A spring helps to lift a trolling motor along its shaft. It pulls on a two-part collar just above the underwater unit, which is also the upper stop of the shaft's travel. This is the front part.

Datum: shaft axis, z = 0 at the top of the motor's steel boss.
- Boss 44 mm in diameter, with a groove 40 mm in diameter from z = -32.5 to -28.5. The motor's housing begins at z = -39.
- Shaft above the boss: 32 mm.
- The rear part meets this one on the plane across the shaft. It has 2.9 mm pilot holes at (y, z) = (-26.3, -3) and (26.3, -14), and passes 3.5 x 16 mm screws toward this part at (26.3, -3) and (-26.3, -14), with 10 mm protruding. It holds the spring's pin at z = 4.
- The spring pulls up with 48 N.
- At the stop, a fixed ring, 34 mm in bore, lands on top at z = 16 with 200 N.
- Under water in use, in sun when stowed.
- 30,000 a year.

The boss already has a groove, so the collar hooks into it and doesn't rely on friction. Its bottom wall, 3 mm thick with a 40.1 mm bore, lies in the 4 mm groove. Both parts together bear on about 258 mm², so even 200 N gives under 1 MPa. The top wall fits the shaft at 32.1 mm and meets the stop ring.

Between these walls the part is a hollow half barrel, 64 mm across, 48 mm high and 3 mm thick. That suits moulding in PA6-GF30, which doesn't rust.

The diameter follows from the screws. At 26.3 mm from the axis, their 7.6 mm posts just clear the space for the boss. Two screws enter from this side, through 3.9 mm holes, with heads sunk in pockets to 6 mm from the joint. Two posts with 2.9 mm pilot holes, 12 mm deep, take the screws from the rear. Chamfered ends leave less of an edge for weed and line to catch on.

CAD program (CadQuery, mm):

```python
"""Fore lift collar.

x is the brief's y; y runs up the shaft, with y = 0 at the brief's z = -8; z runs forward from the joint.
"""

import math
import cadquery as cq

PIN_DRAFT = 0.6
BOSS_D = 44
SHAFT_D = 32
COLLAR_D, COLLAR_H, COLLAR_SCREWS = 64, 48, [(-26.3, 5), (26.3, -6)]
COLLAR_PINS = [(-x, y) for x, y in COLLAR_SCREWS]


def posts(d, z0, z1, points, draft):
    """Round posts, d across at z0, narrowing toward z1."""
    return cq.Workplane("XY", origin=(0, 0, z0)).pushPoints(points).circle(d / 2).extrude(z1 - z0, taper=draft)


def turned(*profile):
    """A profile of (diameter, y), revolved about y."""
    return cq.Workplane("XY").polyline([(d / 2, y) for d, y in profile]).close().revolve(360, (0, 0, 0), (0, 1, 0))


def collar_body(inset=0):
    """Half of a chamfered barrel about y."""
    d, h, c = COLLAR_D - 2 * inset, COLLAR_H / 2 - inset, 0.8 * inset
    barrel = turned((0, -h - 1), (45 - c, 0.3 - h), (d, -13 + c / 2), (d, 13 - c / 2), (45 - c, h - 0.3), (0, h + 1))
    upper = cq.Workplane("XY", origin=(0, 0, -inset)).box(200, 200, 50 + inset, centered=(True, True, False))
    return barrel.intersect(upper)


def collar_pockets(inset=0):
    """Screw pockets, open to the outer side, narrowing toward the joint."""
    return (
        cq.Workplane("XY", origin=(0, 0, 34))
        .pushPoints([(x + math.copysign(4, x), y) for x, y in COLLAR_SCREWS])
        .rect(13, 5)
        .offset2D(2.3 - inset)
        .extrude(6 + inset - 34, taper=1)
    )


def collar_bore():
    return turned(
        (0, 30), (SHAFT_D + 0.1, 30), (SHAFT_D + 0.1, 20), (BOSS_D + 0.3, 15.5),
        (BOSS_D + 0.3, -20.65), (40.1, -20.8), (40.1, -30), (0, -30),
    )


half = (
    collar_body()
    .cut(collar_body(3).cut(collar_pockets(-2)))
    .union(posts(7.6, 20, 0, COLLAR_PINS, 0.5).intersect(collar_body(1)))
    .union(posts(7.6, 4, 0, COLLAR_SCREWS, 0.5))
    .cut(collar_pockets())
    .cut(posts(3.9, 0, 8, COLLAR_SCREWS, 1))
    .cut(posts(2.9, 0, 12, COLLAR_PINS, PIN_DRAFT))
    .cut(collar_bore())
)

result = half
```
